- What the user holds when cranking a boat winch, with one hand, often wet or gloved. It turns on a fixed steel spindle.
- Spindle, measured from the crank arm's face: 12.5 mm across up to 107.3 mm, then a head 17 mm across up to 111.3 mm. The head is there before the grip is fitted, and the grip goes on from the arm's end of the spindle.
- The head must keep the grip on, and may stand out 0.5 mm at most, since a palm may rest there.
- Room: at the setting where the crank comes off, a block lies 16 mm from the spindle's axis, over the first 9 mm from the arm.
- Push: up to 180 N sideways.
- Left in sun, frost and rain all year.
- Annual quantity: 3,000.

A hand that pushes in circles tends to slide outward. So the grip swells from 20.5 mm at the arm to 28.5 mm near its outer end, then falls to 24.5 mm.

I mould it in bakelite, which does not rust, needs no coating and stays stiff in the sun. The widest place carries a small raised ring, 84 mm from the arm end. The mould parts there, and the shape tapers away from it both ways, so both halves release.

The bore also needs draft. It starts at 12.8 mm by the arm and opens by 0.6° a side toward the head, so it is close on the spindle only at the start. The second bearing place is the pocket round the head: 17.3 mm across on a 17 mm head, the same 0.15 mm of clearance all round.

The pocket is 4.3 mm deep, so the head ends within 0.3 mm of the grip's end. At 111 mm long, the grip has 0.6 mm of float on the spindle. Its wall at the arm end is 3.9 mm.

The part in OpenSCAD (millimetres):

```openscad
// Grip.

$fn = 96;

END_PLAY = 0.3;
GRIP_L = 111;
GRIP_ROOT_D = 20.5;
GRIP_D = 28.5;
GRIP_END_D = 24.5;
GRIP_RING_AT = 84;
GRIP_RING_R = 1;
GRIP_RING_H = 0.5;    // how far the ring stands out
GRIP_BULGE = 0.4;     // sagitta of the outline from the ring to the end
GRIP_END_R = 2;       // rounding of the end
SPINDLE_D = 12.5;
SPINDLE_HEAD_D = 17;
SPINDLE_HEAD_T = 4;
GRIP_PLAY = 0.3;

// Radius and centre of the arc from p to q that bulges by s to the right.
function sagitta_radius(p, q, s) = (pow(norm(q - p) / 2, 2) + s * s) / (2 * s);
function sagitta_centre(p, q, s) =
    let (d = (q - p) / norm(q - p))
    (p + q) / 2 - [d[1], -d[0]] * (sagitta_radius(p, q, s) - s);

function angle_of(v) = atan2(v[1], v[0]);

// Points of an arc, without its first one.
function arc(centre, r, a0, a1, n) =
    [for (i = [1 : n]) let (a = a0 + (a1 - a0) * i / n) centre + r * [cos(a), sin(a)]];

// A solid of revolution about z through (radius, z) corners.
module turned(points) {
    rotate_extrude() polygon(points);
}

// The room for the spindle and its head, drafted from the root outward.
module grip_core(past = 0) {
    bore = (SPINDLE_D + GRIP_PLAY) / 2;
    head = (SPINDLE_HEAD_D + GRIP_PLAY) / 2;
    seat = GRIP_L - SPINDLE_HEAD_T - END_PLAY;
    turned([
        [0, -past], [bore, -past], [bore, 0],
        [bore + seat * tan(0.6), seat], [head, seat],
        [head + 0.1, GRIP_L], [head + 0.1, GRIP_L + past + 1],
        [0, GRIP_L + past + 1]
    ]);
}

module grip_body() {
    ring_low = [GRIP_D / 2, GRIP_RING_AT - GRIP_RING_R];
    ring_high = [GRIP_D / 2, GRIP_RING_AT + GRIP_RING_R];
    end = [GRIP_END_D / 2, GRIP_L];

    ring_r = sagitta_radius(ring_low, ring_high, GRIP_RING_H);
    ring_c = sagitta_centre(ring_low, ring_high, GRIP_RING_H);
    side_r = sagitta_radius(ring_high, end, GRIP_BULGE);
    side_c = sagitta_centre(ring_high, end, GRIP_BULGE);

    // The end's rounding touches the bulged side and the flat end.
    round_z = GRIP_L - GRIP_END_R;
    round_c = [
        side_c[0] + sqrt(pow(side_r - GRIP_END_R, 2) - pow(round_z - side_c[1], 2)),
        round_z
    ];
    round_a = angle_of(round_c - side_c);

    turned(concat(
        [[0, 0], [GRIP_ROOT_D / 2, 0], ring_low],
        arc(ring_c, ring_r, angle_of(ring_low - ring_c), angle_of(ring_high - ring_c), 24),
        arc(side_c, side_r, angle_of(ring_high - side_c), round_a, 24),
        arc(round_c, GRIP_END_R, round_a, 90, 24),
        [[0, GRIP_L]]
    ));
}

difference() {
    grip_body();
    grip_core(1);
}
```
